At the front of a belt grinder's guard, the gap between guard floor and bench must be closed, and the door's latch needs a place to sit. One piece does both.

Take x to the right from the main plate and z up from the bench. The guard floor is a 3 mm sheet, z 18 to 21, and its front edge meets the back of this piece. The door closes the guard's right side at x 247. The belt passes overhead at z 60. The welded guard may be shifted by 2.5 mm in any direction when it is fitted.

The latch is held by two 3.2 mm blind rivets at x 197 and 216, z 26, and pulls to the right with at most 500 N, along a line 7 mm in front of this piece. Sparks and grit fall here. Make 300 a year.

A flat strip of 3 mm S235 does the job. It is laser cut, welded to the floor's front edge and powder coated with the guard.

It runs from x 0 to 246, which leaves 1 mm to the door. Its lower edge is 2.5 mm above the bench, so the guard can be shifted down by its full allowance before it touches. The upper edge is at 50 mm, 10 mm below the belt.

The latch's 500 N is little for the strip. Across a rivet hole it has 44 x 3 mm of section, so the plain pull makes under 4 MPa. The pull also bends it, as it runs 8.5 mm from the strip's middle: 500 x 8.5 = 4250 Nmm on a section modulus of 44 x 3² / 6 = 66 mm³ makes 64 MPa. Together that is 68 MPa, even without the floor's help, and S235 yields at 235 MPa. What matters is where the latch sits relative to the door. The two 3.3 mm rivet holes are therefore drilled after welding, measured from the edge that the door shuts on, so welding errors do not reach the latch. The upper corners are rounded by 8 mm and the lower ones by 3 mm.

The part in CadQuery (millimetres):

```python
"""Lip, drawn flat: x as in the brief, y is the height above the bench (the brief's z), z runs forward from the back face."""

import cadquery as cq

SHEET = 3
GUARD_W = 247
FLOAT = 2.5
LIP_H = 50
LATCH_X = 232
LATCH_Z = 26
LATCH_RIVETS = (-16, -35)
RIVET_HOLE = 3.3


lip = (
    cq.Workplane("XY", origin=(0, FLOAT, 0))
    .box(GUARD_W - 1, LIP_H - FLOAT, SHEET, centered=False)
    .edges("|Z and <Y")
    .fillet(3)
    .edges("|Z and >Y")
    .fillet(8)
    .faces(">Z")
    .workplane(origin=(0, 0, 0))
    .pushPoints([(LATCH_X + x, LATCH_Z) for x in LATCH_RIVETS])
    .hole(RIVET_HOLE)
)

result = lip
```
